- Turning body of the roller that holds up the slack upper run of a steel track chain.
- Datum: middle of the chain, on the roller's axis.
- Chain rails: two, from 21 to 42 mm either side of the middle. They must not wander off sideways.
- Load: at most the whole upper run, 16 links of 4.5 kg, or 0.7 kN. Chain speed: 0.9 m/s.
- Fixed shaft with two 6005 ball bearings (47 mm outside, 12 mm wide), 24 to 36 mm either side.
- Inner end: shaft seal 30 x 47 x 7, from 41 to 48 mm. The bracket's face is at 60 mm.
- Outer end: cap with a 47 mm spigot, 8 mm long, and four M5 x 16 screws through its 6 mm flange.
- Mud, grit, pressure washing. 400 a year.

Both rails run on a plain tread of 68 mm. A ridge of 78 mm between them keeps the chain in place; it is 34 mm wide at its root, so each rail has 4 mm of side room.

The shell is 100 mm long, which covers the rails and ends 10 mm short of the bracket. Inside, one diameter of 47 mm serves bearing, seal and cap, so each end is bored in one pass. Between the bearings the bore drops to 42 mm and gives each outer ring a shoulder. The outer rings turn with the load standing still, so they would creep in a loose seat; the bore is ground 0.012 mm under size.

The wall at the ends is 10.5 mm. The M5 threads sit in its middle, on a 57.5 mm circle, with 2.75 mm of steel on each side. The load is light, so C45 tube, turned, is enough.

The model, in build123d:

```python
"""Carrier shell."""

import math
from build123d import *

CARRIER_D = 68
RIDGE_D = 78
RIDGE_HALF = 17
CARRIER_HALF = 50
BEARING_D = 47
BEARING_U = 24
BEARING_PRESS = 0.012
CARRIER_SHOULDER_D = 42
CAP_BOLTS_D = 57.5
CAP_BOLTS = 4
CAP_THREAD = 12
COARSE = {5: 0.8, 6: 1, 8: 1.25, 10: 1.5, 12: 1.75, 16: 2, 20: 2.5}


def tand(angle):
    return math.tan(math.radians(angle))


def bevelled(corners):
    """Points of an outline whose corners are (x, y), or (x, y, chamfer)."""
    points = []
    for k, (x, y, *bevel) in enumerate(corners):
        if not bevel:
            points.append((x, y))
            continue
        for other in (corners[k - 1], corners[(k + 1) % len(corners)]):
            part = bevel[0] / math.dist((x, y), other[:2])
            points.append((x + (other[0] - x) * part, y + (other[1] - y) * part))
    return points


def outline(corners, plane=Plane.XY):
    """A sketch from corners (x, y), or (x, y, radius)."""
    with BuildSketch(plane) as sketch:
        with BuildLine():
            Polyline(*[c[:2] for c in corners], close=True)
        make_face()
        for x, y, *radius in corners:
            if radius:
                fillet(sketch.vertices().sort_by_distance((x, y, 0))[0], radius[0])
    return sketch.sketch


def half_section(corners):
    """The sketch of a round piece from corners (r, z), or (r, z, chamfer)."""
    return outline(bevelled(corners), Plane.XZ)


def blind_thread(d, deep, pitch=None):
    """A tapped hole down from z = 0, drilled three pitches deeper than its thread."""
    pitch = pitch or COARSE[d]
    core, end = (d - pitch) / 2, -deep - 3 * pitch
    with BuildPart(mode=Mode.PRIVATE) as hole:
        revolve(half_section([(0, 0), (d / 2, 0), (d / 2, -deep), (core, -deep), (core, end), (0, end - core * tand(20))]), Axis.Z)
    return hole.part


def carrier_outside():
    r, ridge = CARRIER_D / 2, RIDGE_D / 2
    return [(r, CARRIER_HALF, 1), (r, RIDGE_HALF), (ridge, RIDGE_HALF - 6), (ridge, 0)]


def carrier_inside(stock=0):
    seat = (BEARING_D - BEARING_PRESS) / 2 - stock
    return [(seat, CARRIER_HALF, 1 + stock), (seat, BEARING_U), (CARRIER_SHOULDER_D / 2, BEARING_U)]


side, thread = carrier_inside()[::-1] + carrier_outside()[:-1], blind_thread(5, CAP_THREAD)
with BuildPart() as shell:
    revolve(half_section(side + [(r, -z, *more) for r, z, *more in side[::-1]]), Axis.Z)
    with Locations((0, 0, CARRIER_HALF)):
        with PolarLocations(CAP_BOLTS_D / 2, CAP_BOLTS):
            add(thread, mode=Mode.SUBTRACT)

result = shell.part
```
